Air at 6.2 bar enters a sander through this part, which joins a 1/4 NPT hose fitting to a plastic barrel and houses a tilting valve. From the barrel's end face, the port has an 18.1 mm seal bore 2.3 mm deep, an M18 x 1.5 thread to 10.5 mm and a floor at 13.5 mm, on which lies a rubber seat 16.4 mm across and 2 mm thick that needs squeezing by 0.4 mm. The valve's disc, 12.8 mm across and 1.5 mm thick, closes on that seat, tilts by 12° and needs its rim guided; a 10 mm spring behind it must rest 9.6 mm from the closed disc. Customers will tighten fittings into it with spanners; 1,000 a year.

A tapered pipe thread wedges outward when tightened, which the plastic barrel shouldn't bear. A turned steel bushing takes that load: 11SMnPb30, zinc plated.

- A 20 mm hexagon, 15 mm long, lets a second spanner hold it while a fitting is tightened.
- The threaded end is 11.9 mm long. It reaches 0.4 mm into the rubber seat just as the hexagon meets the barrel, so the squeeze is set by a stop.
- A relief 15.5 mm across behind the hexagon holds a 1.5 mm O-ring in the 1.3 mm gap to the seal bore.
- The inner end is bored 13 mm across and 5 mm deep, which guides the disc's rim with 0.1 mm a side and gives it room to tilt.
- Behind it a 10.5 mm bore, 11.5 mm deep from the end, seats the spring on a step with a 7.5 mm airway.

The model, in CadQuery:

```python
"""Inlet bushing. z = 0 is the face that bears on the barrel; the 1/4 NPT inlet opens to -z."""

import math
import cadquery as cq

LEAD = 0.5
PORT_THREAD = 18
PORT_DEEP = 13.5
SEAT_BORE = 7.5
SEAT_T = 2
SEAT_SQUEEZE = 0.4
BUSHING_HEX, BUSHING_HEX_L, BUSHING_NOSE_D, BUSHING_NOSE_L, BUSHING_SEAL = 20, 15, 16, 2.5, (15.5, 1.5)
BUSHING_L, BUSHING_GROOVE_W = PORT_DEEP - SEAT_T + SEAT_SQUEEZE, 2.15
VALVE_ROOM_D, VALVE_ROOM_L, SPRING_ROOM_D, SPRING_ROOM_L = 13, 5, 10.5, 11.5
NPT_DEEP = 10
NPT_MOUTH_D = 13.6
NPT_TAPER = 1 / 16
NPT_DRILL_D = 11
NPT_DRILL_DEEP = 13


def half_section(points):
    """The half section of a round piece, from its (radius, height) corners."""
    return cq.Workplane("XZ").polyline(points).close()


def drill_point(d):
    return d / 2 / math.tan(math.radians(59))


BUSHING_OUTSIDE = [(BUSHING_NOSE_D / 2 - 0.3, BUSHING_L), (BUSHING_NOSE_D / 2, BUSHING_L - 0.3), (BUSHING_NOSE_D / 2, BUSHING_L - BUSHING_NOSE_L), (PORT_THREAD / 2, BUSHING_L - BUSHING_NOSE_L - 1), (PORT_THREAD / 2, 0)]
BUSHING_CHAMFER = [(BUSHING_HEX / 2 - LEAD, -BUSHING_HEX_L), (BUSHING_HEX / 2 + 2, 2 + LEAD - BUSHING_HEX_L)]


def npt_radius(depth):
    """Of the tapered thread's major cone, so far in from its mouth."""
    return (NPT_MOUTH_D - NPT_TAPER * depth) / 2


inside = [(npt_radius(LEAD) + LEAD, -BUSHING_HEX_L), (npt_radius(LEAD), LEAD - BUSHING_HEX_L), (npt_radius(NPT_DEEP), NPT_DEEP - BUSHING_HEX_L), (NPT_DRILL_D / 2, NPT_DEEP - BUSHING_HEX_L),
          (NPT_DRILL_D / 2, NPT_DRILL_DEEP - BUSHING_HEX_L), (SEAT_BORE / 2, NPT_DRILL_DEEP - BUSHING_HEX_L + drill_point(NPT_DRILL_D - SEAT_BORE)),
          (SEAT_BORE / 2, BUSHING_L - SPRING_ROOM_L), (SPRING_ROOM_D / 2, BUSHING_L - SPRING_ROOM_L), (SPRING_ROOM_D / 2, BUSHING_L - VALVE_ROOM_L),
          (VALVE_ROOM_D / 2, BUSHING_L - VALVE_ROOM_L), (VALVE_ROOM_D / 2, BUSHING_L)]

chamfer = half_section([*BUSHING_CHAMFER, (BUSHING_CHAMFER[1][0], -BUSHING_HEX_L)]).revolve(360, (0, 0, 0), (0, 1, 0))
outside = half_section([(0, BUSHING_L), *BUSHING_OUTSIDE, (0, 0)]).revolve(360, (0, 0, 0), (0, 1, 0))
# the thread's relief takes the O-ring
groove = cq.Workplane("XY").circle(PORT_THREAD).circle(BUSHING_SEAL[0] / 2).extrude(BUSHING_GROOVE_W)
bore = half_section([(0, -BUSHING_HEX_L), *inside, (0, BUSHING_L)]).revolve(360, (0, 0, 0), (0, 1, 0))

bushing = (
    cq.Workplane("XY")
    .polygon(6, BUSHING_HEX / math.cos(math.radians(30)))
    .extrude(-BUSHING_HEX_L)
    .cut(chamfer)
    .union(outside)
    .cut(groove)
    .cut(bore)
)

result = bushing
```
